A display stand for a motion-capture glove needs a base that keeps it upright on a reception desk, 200 a year. On its top sits a round neck, 59 mm across, with a socket 30 mm in diameter and 2.2 mm deep on the stand's axis, and one countersunk M6 screw with a 13.44 mm head comes up through the base and pulls the stack together. The heaviest item off centre is a 75 g tracker whose weight acts up to 45 mm from the axis, the desk space is a circle of 120 mm, and the underside must not scratch the desk.

Tipping sets the diameter. At 102 mm, less the bevel, the underside bears out to 50.4 mm from the axis, so the tracker's weight falls inside it and can't tip the stand by itself. It also stays well within the 120 mm circle.

The disc is 7 mm thick. A spigot of 29.9 mm centres the neck with 0.1 mm of play. It is 2 mm high in a 2.2 mm socket, so the neck bears on the wide face and not on the spigot's end.

The screw passes through a 6.6 mm hole. Its countersink starts 0.5 mm inside the underside, which keeps the steel head off the desk, and leaves 5 mm of solid material above the cone.

I turn it from a slice of black acetal rod: underside and rim first, then the top in soft jaws. For 200 plain round pieces that needs no mould and no paint. The outer edges have a 0.6 mm bevel.

CAD program (CadQuery, mm):

```python
"""Foot."""

import cadquery as cq

FOOT_D = 102
FOOT_T = 7
SPIGOT_D = 30
SPIGOT_H = 2
EDGE = 0.6
STAND_CLEAR = 6.6
STAND_SINK = 13.6


def stand_outline(d, height):
    """Half section of a disc's rim and top spigot."""
    return [
        (d / 2 - EDGE, 0),
        (d / 2, EDGE),
        (d / 2, height - EDGE),
        (d / 2 - EDGE, height),
        ((SPIGOT_D - 0.1) / 2, height),
        ((SPIGOT_D - 0.1) / 2, height + SPIGOT_H - EDGE),
        ((SPIGOT_D - 0.1) / 2 - EDGE, height + SPIGOT_H),
        (STAND_CLEAR / 2, height + SPIGOT_H),
    ]


SINK_DEPTH = 0.5
FOOT_OUTLINE = [
    (STAND_CLEAR / 2, SINK_DEPTH + (STAND_SINK - STAND_CLEAR) / 2),
    (STAND_SINK / 2, SINK_DEPTH),
    (STAND_SINK / 2, 0),
    *stand_outline(FOOT_D, FOOT_T),
]

result = (
    cq.Workplane("XZ")
    .polyline(FOOT_OUTLINE)
    .close()
    .revolve(360, (0, 0, 0), (0, 1, 0))
)
```
